Two semiconductor stacks share one live conductor, which also brings their current out to a busbar: 1,266 A rms. Take the centre of the first stack at the conductor's underside as datum. The second stack is at x = −50 mm; each presses with 16 kN over a 38 mm circle and sends up to 700 W through the conductor into a ceramic plate below. Earthed 5 mm screws stand at ±18 mm in x and y from each stack centre and need at least 2.5 mm of distance. The way up lies between about x = 31 and 35 mm, through an opening 27.6 mm wide. The busbar's M10 bolt is at x = 45 mm, with its face at z = 40.5 mm. The case's lid is lowered over the conductor, and the nut dropped in from above, once the stacks are clamped. Yearly need: 20,000.

One piece of soft ETP copper serves as common bar and terminal, so there is no bolted joint inside. At 20,000 a year it is blanked in a progressive die from 3 mm strip. Soft copper lets the top be folded over the nut after the lid is on. Inside bend radii are 3 mm, equal to the thickness.

Each stack gets a 38 mm round pad. Between the screws the bar is 25 mm wide, which leaves 3 mm to their shanks; past the last pair it widens to 27 mm. Both faces are lapped in the stack area, leaving 2.9 mm. The narrowest section on the way to the bolted face is 25 × 2.9 = 72.5 mm², at 17.5 A/mm². That is acceptable over a short run cooled at both ends.

The bolt hole is 12 × 11 mm, long in x, to absorb scatter in the fold. Nickel plating protects the contact faces.

The model, in OpenSCAD:

```openscad
// AC terminal. The origin lies midway between the stacks; the brief's datum is at x = 25, z = 11.5 here.

$fn = 96;

BASE_L = 124;
BASE_T = 10;
STACK_X = 25;  // the stacks stand at this distance on either side of the origin
STRAP_T = 3;
STRAP_W = 25;
AC_W = 27;
TIP_R = 2;
BEND_R = 3;
TOP_Z = 52;
SEAT_Z = TOP_Z - STRAP_T;
AC_X = 70;
AC_RISER = 56.1;
AC_TIP = 83;
AC_HOLE = [12, 11];
FLARE_X = 47.5;  // the common bar widens past the last screws
FLARE_L = 4;
PAD_LAP = 0.05;  // lapped off each face of a strap that carries current or heat in a stack
CERAMIC_T = 1.5;
CONTACT_D = 38;
BAR_Z = BASE_T + CERAMIC_T;
LOWER_Z = BAR_Z + STRAP_T - 2 * PAD_LAP;
eps = 0.01;

// Points on an arc about c, from angle a to angle b.
function arc(c, r, a, b, n = 24) =
    [for (i = [0:n]) let (t = a + (b - a) * i / n) c + r * [cos(t), sin(t)]];

// The terminal in plan: two chip pads on a bar that ends at the tip.
module ac_outline() {
    side = [[-STACK_X, STRAP_W / 2], [FLARE_X, STRAP_W / 2],
            [FLARE_X + FLARE_L, AC_W / 2], [AC_TIP, AC_W / 2]];
    difference() {
        offset(r = -TIP_R) offset(delta = TIP_R) union() {
            offset(r = TIP_R) offset(delta = -TIP_R)
                polygon(concat([for (p = side) [p.x, -p.y]],
                               [for (i = [len(side) - 1:-1:0]) side[i]]));
            for (x = [STACK_X, -STACK_X])
                translate([x, 0]) circle(d = CONTACT_D);
        }
        hull()
            for (s = [-1, 1])
                translate([AC_X + s * (AC_HOLE[0] - AC_HOLE[1]) / 2, 0])
                    circle(d = AC_HOLE[1]);
    }
}

// The bent strap from the side, x along the bar and y up.
module strap() {
    outer = BEND_R + STRAP_T;
    under = BAR_Z - PAD_LAP;
    top = LOWER_Z + PAD_LAP;
    low_bend = [AC_RISER - BEND_R, top + BEND_R];
    high_bend = [AC_RISER + outer, TOP_Z - outer];
    polygon(concat(
        [[-BASE_L / 2, under]],
        arc(low_bend, outer, -90, 0),
        arc(high_bend, BEND_R, 180, 90),
        [[AC_TIP + eps, SEAT_Z], [AC_TIP + eps, TOP_Z]],
        arc(high_bend, outer, 90, 180),
        arc(low_bend, BEND_R, 0, -90),
        [[-BASE_L / 2, top]]
    ));
}

// The common bar is lapped flat and parallel: its whole underside, and its top as far as the flare.
module lapped_strap() {
    difference() {
        strap();
        translate([-BASE_L / 2 - 1, BAR_Z - STRAP_T])
            square([BASE_L + 2, STRAP_T]);
        translate([-BASE_L / 2 - 1, LOWER_Z])
            square([BASE_L / 2 + 1 + FLARE_X + FLARE_L / 2, STRAP_T]);
    }
}

intersection() {
    rotate([90, 0, 0])
        linear_extrude(2 * CONTACT_D, center = true) lapped_strap();
    linear_extrude(TOP_Z + 1) ac_outline();
}
```
